We need a bracket that carries the juice funnel of a hand press on its column, 20,000 a year. Datum: the funnel's axis, with z = 0 at the bracket's top and x rearward.

- Funnel: a spigot 85 mm across and 8 mm deep. Above it, a shelf falls inward at 20 degrees; its underside passes through z = 0 at radius 50.5 mm. It must lift out.
- Column: a 21 mm bar at x = 73. A 6 × 32 mm spring pin, centred on it, runs from rear to front at z = -26.
- Lever bumper: a rubber sleeve that grips a tongue 24 mm wide and 10.5 mm high, with its top at z = -2 and its end at x = -79. Two pips, 1.5 mm high, sit at x = -72, above and below.

Loads: 4 kN down on the shelf; 330 N on the bumper, of which 200 N is downward. Juice and washing water reach it.

The 4 kN acts 73 mm from the column, so the bore has to hold 292 Nm. A ring 23.5 mm high is enough round the funnel, but a bore that short would see 6 × 292,000 / (23.5² × 21) = 151 MPa. I let a block at the rear run down to 35 mm, which brings it to 68 MPa.

Ductile iron takes that, and sand casting gives ring, block and front spur in one piece. The parting lies 5 mm below the top, with 3 degrees of draft on ring and block.

The top is dished at 20 degrees, so the shelf lies flat on it. The opening is milled to 86 mm, which leaves the spigot 0.5 mm all round. The pin's hole is drilled from the rear and ends blind in the front wall.

Dents in the spur take the bumper's pips. The 200 N bends the spur with about 14 MPa where it meets the ring. Powder coat protects the iron.

The part in FreeCAD (millimetres):

```python
"""Ring bracket. Here z runs up from the table that the press stands on: the bracket's top, z = 0 in the brief, is at z = 176."""

import FreeCAD as App
import Part
from FreeCAD import Vector
from math import atan2, cos, degrees, radians, sin, sqrt, tan

DRAFT = 1.5
SMALL_EDGE = 0.5
JIG_POINT = 118
COLUMN_X = 73
COLUMN_D = 21
CROSS_PIN_D = 6
CROSS_PIN_LENGTH = 32
RING_PIN_Z = 150
RING_TOP, RING_H, RING_R, RING_DRAFT, RING_EDGE, RING_BLEND = 176, 23.5, 52, 3, 2, 30
RING_BORE, RING_STOCK, RING_PARTING = 86, 2.5, 171  # the opening is milled for the funnel
SHELF_R, SHELF_SLOPE, RING_CHAMFER = 50.5, 20, 3.5  # the top is dished, so that the funnel's shelf drains
BLOCK_FRONT, BLOCK_REAR, BLOCK_W, BLOCK_Z, BLOCK_COVE, BLOCK_LEAN, RING_CORNER = 55.5, 94, 38, 141, 6, 3, 4
SPUR_TOP, SPUR_W, SPUR_H = 174, 24, 10.5
BUMPER_WALL = 2.5
BUMPER_END = 6
BUMPER_NOSE = 6.5
PIP_X, PIP_R, PIP_H = 13, 3, 1.5  # two pips in the pocket lock in dents of the spur
AXLE_X = 19.5
AXLE_Z = 361
HANDLE_ANGLE, COLLAR, SHANK_R = 37, (-120.5, -195.5), 8.5
ALONG = (sin(radians(HANDLE_ANGLE)), cos(radians(HANDLE_ANGLE)))
NOSE_Z = SPUR_TOP + BUMPER_WALL - BUMPER_NOSE
BUMPER_X = AXLE_X + COLLAR[0] + (SHANK_R + BUMPER_NOSE + (NOSE_Z - AXLE_Z - COLLAR[1]) * ALONG[0]) / ALONG[1] - BUMPER_NOSE
CROSS_HOLE_END = COLUMN_X - CROSS_PIN_LENGTH / 2 - SMALL_EDGE


def drilled(d, depth, point):
    """A blind hole down from the origin, ending in the drill's point."""
    down = Vector(0, 0, -1)
    tip = Part.makeCone(d / 2, 0, d / 2 / tan(radians(point / 2)), Vector(0, 0, -depth), down)
    return Part.makeCylinder(d / 2, depth, Vector(0, 0, 0), down).fuse(tip)


def edges_at(shape, z):
    """The edges that lie level at height z."""
    return [e for e in shape.Edges if abs(e.BoundBox.ZMin - z) < 0.01 and abs(e.BoundBox.ZMax - z) < 0.01]


def drafted(outline, height, angle):
    """The outline drawn out along its normal, narrowing by the draft angle.

    The outline is a list of arcs (x, y, radius, start, end), joined by straight lines.
    Start and end are the directions of the outward normal; a hollow arc has a negative radius.
    """
    inset = abs(height) * tan(radians(angle))

    def slant(x, y, r, turn):
        centre = Vector(x, y, RING_PARTING)
        normal = Vector(cos(radians(turn)), sin(radians(turn)), 0)
        return centre + normal * r, centre + normal * (r - inset) + Vector(0, 0, height)

    faces = []
    for arc, following in zip(outline, outline[1:] + outline[:1]):
        x, y, r, start, end = arc
        side = Part.makeLine(*slant(x, y, r, start))
        faces.append(side.revolve(Vector(x, y, 0), Vector(0, 0, 1), end - start))
        foot, head = slant(x, y, r, end)
        next_foot, next_head = slant(*following[:4])
        if foot.distanceToPoint(next_foot) > 0.01:
            faces.append(Part.Face(Part.makePolygon([foot, head, next_head, next_foot, foot])))

    sides = Part.makeCompound(faces)
    for z in (RING_PARTING, RING_PARTING + height):
        faces.append(Part.Face(Part.Wire(Part.sortEdges(edges_at(sides, z))[0])))
    shell = Part.makeCompound(faces)
    shell.sewShape()
    return Part.makeSolid(shell)


def dents(x, top, high):
    """The centres of the balls that dent the top and the underside of a tongue."""
    return [Vector(x, 0, top + PIP_R - PIP_H), Vector(x, 0, top - high - PIP_R + PIP_H)]


def ring_casting():
    blend_y = BLOCK_W / 2 + RING_BLEND
    blend_x = sqrt((RING_R + RING_BLEND) ** 2 - blend_y**2)
    blend_turn = degrees(atan2(blend_y, blend_x))
    corner_x, corner_y = BLOCK_REAR - RING_CORNER, BLOCK_W / 2 - RING_CORNER
    plan = [
        (corner_x, -corner_y, RING_CORNER, -90, 0),
        (corner_x, corner_y, RING_CORNER, 0, 90),
        (blend_x, blend_y, -RING_BLEND, 90, blend_turn),
        (0, 0, RING_R, blend_turn, 360 - blend_turn),
        (blend_x, -blend_y, -RING_BLEND, 360 - blend_turn, 270),
    ]
    spur_front, spur_rear = BUMPER_X + BUMPER_END + RING_CORNER, BUMPER_END - RING_CORNER
    spur_y = SPUR_W / 2 - RING_CORNER
    spur = [
        (spur_rear, -spur_y, RING_CORNER, -90, 0),
        (spur_rear, spur_y, RING_CORNER, 0, 90),
        (spur_front, spur_y, RING_CORNER, 90, 180),
        (spur_front, -spur_y, RING_CORNER, 180, 270),
    ]
    under = RING_TOP - RING_H

    profile = [(-2 * RING_R, BLOCK_Z), (BLOCK_FRONT, BLOCK_Z), (BLOCK_FRONT - BLOCK_LEAN, under), (-2 * RING_R, under)]
    points = [Vector(x, -RING_R, z) for x, z in profile]
    relief = Part.Face(Part.makePolygon(points + points[:1])).extrude(Vector(0, 2 * RING_R, 0))
    cove = max(relief.Edges, key=lambda e: e.CenterOfMass.x + e.CenterOfMass.z)
    relief = relief.makeFillet(BLOCK_COVE, [cove])

    ring = drafted(plan, BLOCK_Z - RING_PARTING, RING_DRAFT).cut(relief)
    ring = ring.makeFillet(
        RING_EDGE, [e for e in ring.Edges if e.BoundBox.ZMax < under + 0.1 and e.BoundBox.XLength > 0.1]
    )
    ring = ring.fuse(drafted(plan, RING_TOP - RING_PARTING, RING_DRAFT))
    ring = ring.makeFillet(RING_EDGE, edges_at(ring, RING_TOP))

    for end in (SPUR_TOP, SPUR_TOP - SPUR_H):
        height = abs(end - RING_PARTING)
        half = drafted(spur, height, DRAFT)
        half = half.makeFillet(RING_EDGE, edges_at(half, RING_PARTING + height))
        if end < RING_PARTING:
            half = half.mirror(Vector(0, 0, RING_PARTING), Vector(0, 0, 1))
        ring = ring.fuse(half)
    for centre in dents(BUMPER_X + PIP_X, SPUR_TOP, SPUR_H):
        ring = ring.cut(Part.makeSphere(PIP_R, centre))

    def wider(z):
        return RING_BORE / 2 - RING_STOCK + abs(z - RING_PARTING) * tan(radians(RING_DRAFT))

    opening = Part.makeCone(
        wider(under), wider(RING_PARTING), RING_PARTING - under, Vector(0, 0, under)
    ).fuse(
        Part.makeCone(wider(RING_PARTING), wider(RING_TOP), RING_TOP - RING_PARTING, Vector(0, 0, RING_PARTING))
    )
    ring = ring.cut(opening)
    # the rims of the opening and of the dents are full circles, as is the opening's parting line
    rims = [
        e
        for e in ring.Edges
        if not e.Degenerated and e.isClosed() and abs(e.CenterOfMass.z - RING_PARTING) > 0.1
    ]
    ring = ring.makeFillet(RING_CORNER, rims)

    dish_h = SHELF_R * tan(radians(SHELF_SLOPE))
    dish = Part.makeCone(0, SHELF_R, dish_h, Vector(0, 0, RING_TOP - dish_h))
    return ring.cut(dish)


cross_hole = drilled(CROSS_PIN_D, BLOCK_REAR - CROSS_HOLE_END, JIG_POINT)
cross_hole.Placement = App.Placement(Vector(BLOCK_REAR, 0, RING_PIN_Z), App.Rotation(Vector(0, 1, 0), 90))

sink_r = RING_BORE / 2 + RING_CHAMFER
result = (
    ring_casting()
    .cut(Part.makeCylinder(RING_BORE / 2, RING_TOP))
    .cut(Part.makeCone(0, sink_r, sink_r, Vector(0, 0, RING_TOP - sink_r)))
    .cut(Part.makeCylinder(COLUMN_D / 2, RING_TOP, Vector(COLUMN_X, 0, 0)))
    .cut(cross_hole)
    .removeSplitter()
)
Part.show(result)
```
